A mower's blade motor has to stand on a deck of 3 mm steel sheet, which is too thin to carry it alone. Design the seat between them, with the motor axis as the datum.

The motor weighs 7 kg, and the blade with its hub and fastenings hangs another 1.6 kg on its shaft. It has a 160 mm flange, 8 mm thick, and a 60 mm pilot that reaches 8 mm below it. Four M8 × 16 screws come down through the flange on a 140 mm circle at 45°. The deck has a 62 mm hole under the pilot and 11 mm holes under the screws. It hangs from lugs 330 mm to either side. A wash-port bolt sits 105 mm behind the axis and 217 mm to the right.

The blade can twist the motor with 40 N m, and jolts reach 5 g. Yearly need: 150.

The seat must locate the motor, hold its screws and stiffen the sheet between the lugs. A flat 8 mm S235 plate, laser-cut and welded to the deck, does all three.

Its 60.3 mm bore centres the pilot, which is as long as the plate is thick. The four M8 holes are tapped through, and an M8 × 16 screw uses the full 8 mm of thread. A blade strike puts only 40 / (4 × 0.07) = 143 N on each screw.

The plate is 340 mm long across the machine, the way the deck spans between its lugs, and 180 mm wide to carry the flange. With motor and blade together at 8.6 kg, a 5 g jolt is 422 N and bends the 660 mm span with 70 N m. Through the bore the plate takes that at 55 MPa. A 180 mm strip of bare 3 mm sheet, less its 62 mm hole, would see about 390 MPa.

The corners have 20 mm radii, and the plate stays clear of the wash port.

The model, in OpenSCAD:

```openscad
// Deck plate.

$fn = 96;

PLATE = 8; // thickness
DECK_PLATE = [180, 340, 20]; // width, length, corner radius
BLADE_PCD = 140;
PILOT_D = 60;

eps = 0.01;

module rounded_rectangle(width, length, r) {
    offset(r = r)
        square([width - 2 * r, length - 2 * r], center = true);
}

module hole(r) {
    translate([0, 0, -eps])
        cylinder(r = r, h = PLATE + 2 * eps);
}

difference() {
    linear_extrude(height = PLATE)
        rounded_rectangle(DECK_PLATE[0], DECK_PLATE[1], DECK_PLATE[2]);

    hole(PILOT_D / 2 + 0.15); // the motor's pilot

    for (a = [45, 135, 225, 315])
        rotate([0, 0, a])
            translate([BLADE_PCD / 2, 0, 0])
                hole(8 / 2);
}
```
